We need the piece that joins a plastic regulator box to an earthed steel panel. Datum: the panel's rear face, midway between its two M4 screws, which are 62 mm apart on a level line.

Each screw runs into a rivet nut with a 5.5 mm spigot and a 6.6 mm shoulder behind it. The spigot's rim is flared 0.5 mm outwards at 45° and must end flush with the panel's face. A screw pulls 1,250 N.

Behind your part is the box's wall, 2.2 mm thick, flat over 88 mm, from 18 mm below the line to 19 mm above. An adjuster with an M9 bush sits 7.5 mm above the datum. Its 14 mm shoulder lies level with the wall's inner face, and the wall has an 11.7 mm hole there. The adjuster must be clamped and earthed through your part, with no plastic in the clamp. The box shakes with 33 N, 38 mm behind the panel. The air is damp. Yearly need: 20,000.

The part has to conduct, stay flat and take screw tension, so it is a stamped strip of DC01 steel, 1.9 mm thick, with black zinc against the damp.

I make it 86 × 38 mm, which covers nearly all of the flat wall and passes it by 1 mm below. Its lower edge is then 19 mm below the screws, and the shaking adds only 33 × 38 / 19 / 2 = 33 N to each. The nut's shoulder bears on 10.4 mm² around the 5.5 mm hole: 1,250 / 10.4 = 120 MPa. A 90° countersink, 0.5 mm deep, takes the flare flush.

For the adjuster the die extrudes a collar from the sheet, 11.4 mm outside and 9.5 mm inside. It is 2.4 mm long, so it ends 0.2 mm proud of the wall's inner face, and the shoulder seats on steel alone. A 2.2 mm collar, level with the wall, would be too short: the adjuster's 14 mm shoulder overlaps the wall by 1.15 mm all round the 11.7 mm hole, and a wall moulded only 0.1 mm over size would be squeezed in the clamp. The adjuster therefore sits 0.2 mm deeper in the box than level. The collar's 0.95 mm wall is half the sheet's thickness, which leaves the punch enough metal to draw.

The part in FreeCAD (millimetres):

```python
"""Bracket. The origin is midway between the screws, on the sheet's rear face, which lies on the box's wall.
Y points up and Z to the panel, whose rear face (the datum) is at Z = BRACKET_T."""

import FreeCAD as App
import Part
from FreeCAD import Vector

WALL = 2.2
SCREW_PITCH = 62
BRACKET_L, BRACKET_H, BRACKET_T, BRACKET_R = 86, 38, 1.9, 3
SPIGOT_D = 5.5
FLARE = 0.5
POT_RISE = 7.5
BUSH_HOLE = 9.5
COLLAR_D = BUSH_HOLE + BRACKET_T  # the bracket's collar reaches through the wall, to clamp and earth the adjuster on steel
COLLAR_L = WALL + 0.2  # proud of the wall, to keep the plastic out of the clamp

bracket = Part.makeBox(BRACKET_L, BRACKET_H, BRACKET_T, Vector(-BRACKET_L / 2, -BRACKET_H / 2, 0))
corners = [e for e in bracket.Edges if abs(e.CenterOfMass.z - BRACKET_T / 2) < 1e-6]
bracket = bracket.makeFillet(BRACKET_R, corners)

collar = Part.makeCylinder(COLLAR_D / 2, COLLAR_L, Vector(0, POT_RISE, -COLLAR_L))
bracket = bracket.fuse(collar).removeSplitter()

holes = [Part.makeCylinder(BUSH_HOLE / 2, WALL + BRACKET_T + 2, Vector(0, POT_RISE, -WALL - 1))]
for x in (-SCREW_PITCH / 2, SCREW_PITCH / 2):
    holes.append(Part.makeCylinder(SPIGOT_D / 2, BRACKET_T + 2, Vector(x, 0, -1)))
    # 90 degree countersink
    holes.append(Part.makeCone(SPIGOT_D / 2, SPIGOT_D / 2 + FLARE, FLARE, Vector(x, 0, BRACKET_T - FLARE)))
for hole in holes:
    bracket = bracket.cut(hole)

result = bracket.removeSplitter()
Part.show(result)
```
